- Base column of a table-mounted robot arm; 600 a year, dry indoor use.
- Datum: shoulder axis, table at z = 0, y to the rear.
- Table: M8 at x ±82.5, y −60 and 105; 6 mm dowels at (±82.5, 80).
- On top, at z = 217, sits a drive flange 144 across: spigot 100, 5 deep; eight M6 on 128, the first at 22.5°; 6 mm dowel at (0, −64). Its motor, 60 square with a plug 42 from the axis, hangs down to z = 107.
- Two steel stop posts, 24 across, are pressed in at (±49.8, 83.2) from z = 121 to 175 and must stand free above. Each takes 20 kN sideways at z = 228. Round each, a buffer sleeve 36 across stands on the roof at z = 196.
- The tool's push tilts the top with 144 N m.
- Cable fitting M50 at (0, 138), seat z = 196, wall 7 at most; cable bracket on two M4 at (±40, 110).
- Connector panel on the rear face, y = 186: M4 at x ±58.5, z 28, 103, 178; opening at least 100 by 155.
- Floor lid, 2 mm sheet, 114 wide with round ends, from y = −57 to 162, sunk clear of the table: four countersunk M3 at x ±52, y 0 and 105.
- Beyond radius 80, stay below z = 210: a stop pin sweeps there.

The piece is a hollow column with a box behind it, open at top, back and bottom. That suits a sand casting in A356, heat-treated to T6, with one core held in all three openings. I cast it on its side: the head, 146 across, overhangs the 136 column, and a pattern drawn upward would lock there. Foot and box get 1° of draft to each side.

The column wall is 4.5 mm and the foot 12. The back wall is 14 thick, so the panel's M4 threads stay blind.

The stop posts set the heaviest sections. With 20 kN acting 53 mm above a seat 24 across and, less the post's chamfer, 53.5 long, the pressure at its end is 20,000/(24 × 53.5) × (4 + 6 × 53/53.5), about 155 MPa. The alloy yields at 165. Each seat therefore lies in a boss 37 across that runs out into the side wall, and a 6 mm web joins the two. Above the seats, 28 mm wells leave the posts free to bend.

The model, in FreeCAD:

```python
"""Pedestal."""

import math
import FreeCAD as App
import Part
from FreeCAD import Vector

J1_RANGE = 132
J1_OVERRUN = 2
PITCH = {3: 0.5, 4: 0.7, 5: 0.8, 6: 1, 8: 1.25, 10: 1.5}
TAP_DRILL = {3: 2.5, 4: 3.3, 5: 4.2, 6: 5, 8: 6.8, 10: 8.5}
CLEAR = {3: 3.4, 4: 4.5, 5: 5.5, 6: 6.6, 8: 9}
DRILL_POINT = 140
TAP_DEPTH = dict(flange=16, panel=9.5)
LEAD_IN = 0.5
EDGE_BREAK = 0.4  # on the castings' cut edges that a hand meets
CAST_DRAFT, CAST_FILLET, STOCK = 1, 4, 3
FOOT_W, FOOT_FRONT, FOOT_REAR, FOOT_T, FOOT_R = 188, -76, 120, 12, 10
FOOT_HOLES = [(x, y) for x in (-82.5, 82.5) for y in (-60, 105)]
FOOT_SPOT_D, FOOT_SPOT_Z = 18, 10.5
FOOT_DOWELS = [(-82.5, 80), (82.5, 80)]
RECESS_W, RECESS_Y, RECESS_H, RECESS_R = 122, -62, 14, 9
FACET_OUT, FACET_ANGLE, FACET_W = 8, 30, 90  # the column slopes back into the recess
COLUMN_R, COLUMN_WALL, COVE_R = 68, 4.5, 4
HEAD_R, HEAD_LOW, HEAD_TOP, HEAD_BORE = 73, 198, 217, 100
HEAD_COVE = (11, 16)  # high, radius: the head blends into the column
HEAD_ROOM = (57, 203, 212)  # the core under the head: radius, and the heights between which it narrows
BOX_ROOF = (1.6, 2.8)  # the cast roof stands so far over its spot faces, at the sides and at the parting
BOX_END, BOX_TOP, BOX_CEILING, BOX_FLOOR, BOX_BACK, SUMP = 186, 196, 190, 8, 14, (92, 105)
FLOOR_LID_W, FLOOR_LID_SINK, FLOOR_LID_SCREWS = 114, 2.5, [(x, y) for x in (-52, 52) for y in (0, SUMP[1])]
HATCH_W, HATCH_LOW, HATCH_TOP, HATCH_R = 104, 22, 184, 5
PANEL_SCREWS = [(x, z) for x in (-58.5, 58.5) for z in (28, 103, 178)]
GLAND_Y, GLAND_HOLE, GLAND_SPOT = 138, 50.5, 70
DOWEL_D = 6
DOWEL_SEAT = 9
DOWEL_TIGHT = 0.03
POST_BOSS_D, POST_WEB = 37, 6  # the stop posts' bosses run out into the side walls, and a web of their whole depth joins them
STOP_R = 97
PIN_D = 15
POST_D = 24
POST_SEAT = 54
POST_WELL_D = 28
POST_FLOOR = 175
POST_BUFFER_D, POST_SPOT = 36, 38
FLANGE_PCD = 128
FLANGE_SCREWS = 8
CAP_GAP = 0.3
TIE_SCREWS = [(-40, 110), (40, 110)]
TIE_SPOT = 9
CENTRE = [(0, 0)]


def tan(degrees):
    return math.tan(math.radians(degrees))


def polar(r, degrees):
    return r * math.cos(math.radians(degrees)), r * math.sin(math.radians(degrees))


def circle_of(pcd, count, start=0):
    return [polar(pcd / 2, start + 360 * k / count) for k in range(count)]


def standing(points, z):
    return [App.Placement(Vector(x, y, z), App.Rotation()) for x, y in points]


def meeting(r, d1, d2):
    """The angle between two round stops on one circle when they touch."""
    return 2 * math.degrees(math.asin((d1 + d2) / 4 / r))


POSTS = [polar(STOP_R, -90 + side * (J1_RANGE + J1_OVERRUN + meeting(STOP_R, POST_BUFFER_D, PIN_D))) for side in (1, -1)]
POST_LOW = POST_FLOOR - POST_SEAT
FLANGE_HOLES, FLANGE_DOWEL = circle_of(FLANGE_PCD, FLANGE_SCREWS, 22.5), polar(FLANGE_PCD / 2, -90)


def disc(d, low, high, points=CENTRE):
    return [Part.makeCylinder(d / 2, high - low, Vector(x, y, low)) for x, y in points]


def spun(profile):
    """A solid of revolution from (radius, height) corners."""
    corners = [Vector(r, 0, z) for r, z in profile]
    return Part.Face(Part.makePolygon(corners + corners[:1])).revolve(Vector(0, 0, 0), Vector(0, 0, 1), 360)


def turned(profile, places):
    solid = spun(profile)
    return [solid.transformed(place.toMatrix()) for place in places]


def drill_depth(m, depth):
    return depth + 2.5 * PITCH[m]


def tapped(m, depth, places):
    """Blind tapped holes along -z of each place, with the drill's run-out and point."""
    core, deep = TAP_DRILL[m] / 2, drill_depth(m, depth)
    return turned([(0, 0), (m / 2, 0), (m / 2, -depth), (core, -depth), (core, -deep), (0, -deep - core / tan(DRILL_POINT / 2))], places)


def lead_in(d, places):
    return turned([(0, 0), (d / 2 + LEAD_IN, 0), (d / 2 - 1, -LEAD_IN - 1), (0, -LEAD_IN - 1)], places)


def prism(corners, along):
    """A polygon of 3D corners, extruded."""
    corners = [Vector(*corner) for corner in corners]
    return Part.Face(Part.makePolygon(corners + corners[:1])).extrude(Vector(*along))


def rounded_box(low, high, radius, axis):
    """A box between two corners, its edges along the axis rounded."""
    size = Vector(*high) - Vector(*low)
    block = Part.makeBox(size.x, size.y, size.z, Vector(*low))
    return block.makeFillet(radius, [e for e in block.Edges if abs(e.tangentAt(e.FirstParameter).dot(axis)) > 0.9])


def slot(start, end, d, low, high):
    """An upright slot of width d between two centres."""
    a, b = Vector(*start, low), Vector(*end, low)
    along = (b - a).normalize() * (d / 2)
    side = Vector(-along.y, along.x, 0)
    outline = [
        Part.LineSegment(a - side, b - side),
        Part.Arc(b - side, b + along, b + side),
        Part.LineSegment(b + side, a + side),
        Part.Arc(a + side, a - along, a - side),
    ]
    return Part.Face(Part.Wire([c.toShape() for c in outline])).extrude(Vector(0, 0, high - low))


def coved(corners, radius):
    """A face on the XZ plane; a hollow arc leads from its last corner back to the first."""
    (x0, z0), (x1, z1) = corners[-1], corners[0]
    chord = math.hypot(x1 - x0, z1 - z0)
    sagitta = radius - math.sqrt(radius**2 - chord**2 / 4)
    middle = Vector((x0 + x1) / 2 - sagitta * (z1 - z0) / chord, 0, (z0 + z1) / 2 + sagitta * (x1 - x0) / chord)
    points = [Vector(x, 0, z) for x, z in corners]
    arc = Part.Arc(points[-1], middle, points[0]).toShape()
    return Part.Face(Part.Wire(Part.makePolygon(points).Edges + [arc]))


def pedestal_body():
    """The casting's outside; the pattern draws along x, so foot and box fall away to each side."""
    half, fall, flare, cove = FOOT_W / 2, FOOT_W / 2 * tan(CAST_DRAFT), COLUMN_R + COVE_R, HEAD_LOW - HEAD_COVE[0]
    outline = [(-half, FOOT_FRONT), (0, FOOT_FRONT - fall), (half, FOOT_FRONT), (half, FOOT_REAR), (0, FOOT_REAR + fall), (-half, FOOT_REAR)]
    foot = prism([(x, y, 0) for x, y in outline], (0, 0, 2 * FOOT_T))
    foot = foot.makeFillet(FOOT_R, [e for e in foot.Edges if e.BoundBox.ZLength > 1 and abs(e.CenterOfMass.x) > 1])
    wedge = [(-half, 0), (half, 0), (half, FOOT_T), (0, FOOT_T + fall), (-half, FOOT_T)]
    foot = foot.common(prism([(x, -200, z) for x, z in wedge], (0, 400, 0)))

    column = coved(
        [(COLUMN_R, FOOT_T + 2 * COVE_R), (COLUMN_R, BOX_CEILING), (0, BOX_CEILING), (0, 2), (flare, 2), (flare, FOOT_T)],
        2.6 * COVE_R,
    )
    front = column.revolve(Vector(0, 0, 0), Vector(0, 0, -1), 180)
    # the cove runs on to the rear face at +x, and ends over the foot at -x
    right = column.extrude(Vector(0, BOX_END, 0))
    left = column.mirror(Vector(0, 0, 0), Vector(1, 0, 0)).extrude(Vector(0, FOOT_REAR - 5, 0))

    section = [(-COLUMN_R, 0), (COLUMN_R, 0), (COLUMN_R, BOX_TOP + BOX_ROOF[0]), (0, BOX_TOP + BOX_ROOF[1]), (-COLUMN_R, BOX_TOP + BOX_ROOF[0])]
    rear = prism([(x, 0, z) for x, z in section], (0, BOX_END, 0))
    rear = rear.makeFillet(2, [e for e in rear.Edges if e.CenterOfMass.z > BOX_TOP and abs(e.CenterOfMass.x) > COLUMN_R - 1])

    head = coved(
        [(HEAD_R, HEAD_LOW), (HEAD_R, HEAD_TOP), (0, HEAD_TOP), (0, cove), (COLUMN_R - 0.1, cove)],
        HEAD_COVE[1],
    ).revolve(Vector(0, 0, 0), Vector(0, 0, 1), 360)
    body = foot.multiFuse([front, right, left, rear]).removeSplitter()
    return body.fuse(head).removeSplitter()


def pedestal_room(reach):
    """The core: the room inside, and its three mouths carried out by reach."""
    r, neck = COLUMN_R - COLUMN_WALL, HEAD_BORE / 2 - STOCK
    end = BOX_END - BOX_BACK
    corners = [Vector(r, 0, BOX_FLOOR), Vector(r, end, BOX_FLOOR), Vector(-r, end, BOX_FLOOR), Vector(-r, 0, BOX_FLOOR)]
    arc = Part.Arc(corners[-1], Vector(0, -r, BOX_FLOOR), corners[0]).toShape()
    room = Part.Face(Part.Wire(Part.makePolygon(corners).Edges + [arc])).extrude(Vector(0, 0, BOX_CEILING - BOX_FLOOR))
    room = room.makeFillet(1.5 * CAST_FILLET, [e for e in room.Edges if e.BoundBox.ZLength > 1 and e.CenterOfMass.y > end - 1])
    room = room.makeFillet(CAST_FILLET, [e for e in room.Edges if e.BoundBox.ZLength < 0.01])

    back = RECESS_Y + COLUMN_WALL + 1  # the wall steps in behind the foot's recess
    step = [(-COLUMN_R, 0), (back, 0), (back, RECESS_H + 3), (-COLUMN_R, RECESS_H + 18)]
    room = room.cut(prism([(-COLUMN_R, y, z) for y, z in step], (2 * COLUMN_R, 0, 0)))

    post_x, post_y = POSTS[0]
    bosses = [slot((x, y), (3 * x, y), POST_BOSS_D, POST_LOW, BOX_TOP) for x, y in POSTS]
    web = Part.makeBox(2 * post_x, POST_WEB, BOX_TOP - POST_LOW, Vector(-post_x, post_y - POST_WEB / 2, POST_LOW))
    bridge = web.multiFuse(bosses).removeSplitter()
    bridge = bridge.makeFillet(
        2 * CAST_FILLET,
        [e for e in bridge.Edges if e.BoundBox.ZLength > 1 and abs(e.CenterOfMass.x) < post_x - 1],
    )
    room = room.cut(bridge)

    wide, low, high = HEAD_ROOM
    mouths = [
        spun([(0, BOX_CEILING - 10), (wide, BOX_CEILING - 10), (wide, low), (neck, high), (neck, HEAD_TOP + reach), (0, HEAD_TOP + reach)]),
        slot((0, 0), (0, SUMP[1]), SUMP[0], -reach, 2 * BOX_FLOOR),
        rounded_box(
            (-HATCH_W / 2, BOX_END - 2 * BOX_BACK, HATCH_LOW),
            (HATCH_W / 2, BOX_END + reach, HATCH_TOP),
            HATCH_R,
            Vector(0, 1, 0),
        ),
    ]
    return room.multiFuse(mouths).removeSplitter()


def on_rear(x, z):
    """A place on the pedestal's rear face that looks backward."""
    return App.Placement(Vector(x, BOX_END, z), App.Rotation(Vector(1, 0, 0), -90))


FACET_TOP = FOOT_T + FACET_OUT / tan(FACET_ANGLE)
FOOT_DOWEL_TOP = FOOT_T + (FOOT_W / 2 - FOOT_DOWELS[1][0] + DOWEL_D) * tan(CAST_DRAFT)
FOOT_MOUTHS = [(CLEAR[8], standing(FOOT_HOLES, FOOT_SPOT_Z)), (DOWEL_D, standing(FOOT_DOWELS, FOOT_DOWEL_TOP))]  # countersunk


def pedestal_shell():
    """The hollow pedestal with its recesses, while its edges are still square."""
    shell = pedestal_body().cut(pedestal_room(1))
    shell = shell.cut(rounded_box((-RECESS_W / 2, 2 * FOOT_FRONT, -1), (RECESS_W / 2, RECESS_Y, RECESS_H), RECESS_R, Vector(0, 0, 1)))
    facet = [(RECESS_Y, FOOT_T), (RECESS_Y - FACET_OUT, FACET_TOP), (RECESS_Y - 2 * FACET_OUT, FOOT_T)]
    shell = shell.cut(prism([(-FACET_W / 2, y, z) for y, z in facet], (FACET_W, 0, 0)))
    shell = shell.cut(slot((0, 0), (0, SUMP[1]), FLOOR_LID_W + 2 * CAP_GAP, 0, FLOOR_LID_SINK))
    return shell.removeSplitter().Solids[0]


def is_broken(edge):
    """Whether the edge bounds the underside or the panel's seat, or is the head's outer rim."""
    bounds = edge.BoundBox
    if bounds.ZMax < 0.01 or bounds.YMin > BOX_END - 0.01:
        return True
    return bounds.ZMin > HEAD_TOP - 0.01 and edge.Curve.Radius > HEAD_BORE / 2


pedestal = pedestal_shell()
pedestal = pedestal.makeChamfer(EDGE_BREAK, [e for e in pedestal.Edges if is_broken(e)])

holes = disc(3, 0, BOX_FLOOR + 1, FLOOR_LID_SCREWS)
holes += disc(CLEAR[8], -1, 2 * FOOT_T, FOOT_HOLES)
holes += disc(FOOT_SPOT_D, FOOT_SPOT_Z, 2 * FOOT_T, FOOT_HOLES)
holes += disc(DOWEL_D, -1, 2 * FOOT_T, FOOT_DOWELS)
for d, places in FOOT_MOUTHS:
    holes += lead_in(d, places)
holes += disc(HEAD_BORE, HEAD_LOW, HEAD_TOP)
holes += lead_in(HEAD_BORE, standing(CENTRE, HEAD_TOP))
holes += tapped(6, TAP_DEPTH["flange"], standing(FLANGE_HOLES, HEAD_TOP))
holes += disc(DOWEL_D - DOWEL_TIGHT, HEAD_TOP - DOWEL_SEAT - 1, HEAD_TOP, [FLANGE_DOWEL])
holes += disc(GLAND_SPOT, BOX_TOP, HEAD_TOP, [(0, GLAND_Y)])
holes += disc(GLAND_HOLE, BOX_CEILING - 1, BOX_TOP, [(0, GLAND_Y)])
holes += disc(TIE_SPOT, BOX_TOP, HEAD_TOP, TIE_SCREWS)
holes += disc(CLEAR[4], BOX_CEILING, BOX_TOP, TIE_SCREWS)
holes += disc(POST_SPOT, BOX_TOP, HEAD_TOP, POSTS)
holes += disc(POST_WELL_D, POST_FLOOR, BOX_TOP, POSTS)
holes += disc(POST_D, POST_LOW, POST_FLOOR, POSTS)
holes += tapped(4, TAP_DEPTH["panel"], [on_rear(x, z) for x, z in PANEL_SCREWS])
for hole in holes:
    pedestal = pedestal.cut(hole)

result = pedestal.removeSplitter()
Part.show(result)
```
